A robotic mower trails two small wheels through grass, sand and water, 40,000 wheels a year in all. Each turns on a plain stainless pin of 6 mm diameter whose axis must ride 35 mm above the ground. The fork's legs stand 27 mm apart, and nothing else of the fork comes within 40 mm of the axis. The mower moves at 0.6 m/s and turns on the spot, so the wheel also scrubs sideways. At worst one wheel carries the mower's whole weight, 120 N. Nobody will grease it.

With no grease and no bearing, the wheel's own material has to run on the pin. PA6 does so, resists wear from sand and moulds in one piece. The hub is 26.2 mm long, which leaves 0.8 mm in the fork. Along its whole length the load would press with 120 N / (6 x 26.2 mm) = 0.8 MPa, but the bore is drafted toward both ends, so a new wheel bears only near the middle. If that is a quarter of the length, the pressure is 3.1 MPa. The pin's surface slides at 0.6 m/s x 3 / 35 = 0.05 m/s, which makes 0.16 MPa m/s, more than the 0.1 or so that dry PA6 stands for long. The mower can't stay on one wheel, though, and a quarter of its weight makes only 0.04 MPa m/s. Once the middle has worn by 0.13 mm, the whole length bears.

The wheel is 70 mm across and 24 mm wide, so that it rolls on soft turf without cutting in. Its tread is crowned, 35 mm in radius at the middle and 33.4 mm at the edges, which eases scrubbing in a turn.

A 3 mm web in the middle joins hub and tread. Both sides are the same, so the mould parts at mid-width and everything drafts away from there, including the bore, which opens from 6.24 to 6.5 mm. Keeping the hub and tread walls at 2 to 4 mm avoids sink marks and long cooling.

The model, in FreeCAD:

```python
"""Caster wheel."""

import FreeCAD as App
import Part
from FreeCAD import Vector

CASTER_R = 35
CASTER_W = 24
FORK_GAP = 27
PIN_D = 6


def turned(profile):
    """A solid of revolution about z from corners (r, z)."""
    points = [Vector(r, 0, z) for r, z in profile]
    face = Part.Face(Part.makePolygon(points + [points[0]]))
    return face.revolve(Vector(0, 0, 0), Vector(0, 0, 1), 360)


half, hub = CASTER_W / 2, FORK_GAP / 2 - 0.4
side = [(PIN_D / 2 + 0.25, hub), (6, hub), (6.3, 2.5), (7.3, 1.5), (CASTER_R - 4.5, 1.5), (CASTER_R - 3.8, 2.5), (CASTER_R - 3.6, half), (CASTER_R - 1.6, half), (CASTER_R - 0.1, half / 2)]
wheel = turned([(PIN_D / 2 + 0.12, 0), *side, (CASTER_R, 0), *((r, -z) for r, z in reversed(side))])

result = wheel
Part.show(result)
```
